Five push buttons on a robot release its brakes by hand. An arm can drop if the wrong ones are pressed, so a brake opens only when the enabling button and one other are held. Your piece has to stop a palm or a leaning body from doing that, while a fingertip still can.

From the button board's centre, in mm: four brake buttons at (0, ±9) and (0, ±27), the enabling button at (−30, 0), an indicator lamp at (−13, 37), and M4 threads in the steel plate at (−15, ±22). The buttons lie just under the plate's face, behind a thin soft sheet that your piece must clamp all round each button. Expect dust and splashes. Volume is 200 a year.

A palm has to be kept off while a finger gets in, so each button sits at the bottom of its own well. The wells are 15 mm across in a block 5 mm thick. The buttons are 18 mm apart, which leaves 3 mm walls between the wells; those walls also press the sheet down between neighbours.

The block is 56 × 84 mm with 6 mm corners, and at least 5.5 mm of it surrounds the outer wells. A 5 mm hole shows the lamp.

Two M4 screws on the block's centre line, between the enabling button and the row of four, hold it through 4.5 mm holes.

I print it in PA12 from powder. It is tough and doesn't rust, and 200 a year wouldn't repay a mould.

The part in build123d (millimetres):

```python
"""Button guard. Keeps a palm off the brake buttons, and a finger in its own well; its origin is the board's"""

from build123d import *

CLEARANCE = {3: 3.4, 4: 4.5, 5: 5.5, 6: 6.6, 8: 9, 10: 11, 12: 13.5, 16: 17.5, 20: 22}
BUTTON_V = (-27, -9, 9, 27)
ENABLE_AT = (-30, 0)
GUARD, GUARD_U, GUARD_WELL, GUARD_SCREW_V = (56, 84, 5), -15, 15, 22  # the buttons lie 5 deep in its wells
LAMP_AT, LAMP_HOLE = (-13, 37), 5  # the service supply's lamp shows through plate and guard
CUT = Mode.SUBTRACT


def grid(xs, ys):
    return [(x, y) for x in xs for y in ys]


BUTTON_AT, GUARD_SCREW_AT = [*grid((0,), BUTTON_V), ENABLE_AT], ((GUARD_U,), (-GUARD_SCREW_V, GUARD_SCREW_V))

with BuildPart() as guard:
    with BuildSketch():
        with Locations((GUARD_U, 0)):
            RectangleRounded(*GUARD[:2], 6)
        with Locations(*BUTTON_AT):
            Circle(GUARD_WELL / 2, mode=CUT)
        with Locations(LAMP_AT):
            Circle(LAMP_HOLE / 2, mode=CUT)
        with Locations(*grid(*GUARD_SCREW_AT)):
            Circle(CLEARANCE[4] / 2, mode=CUT)
    extrude(amount=GUARD[2])

result = guard.part
```
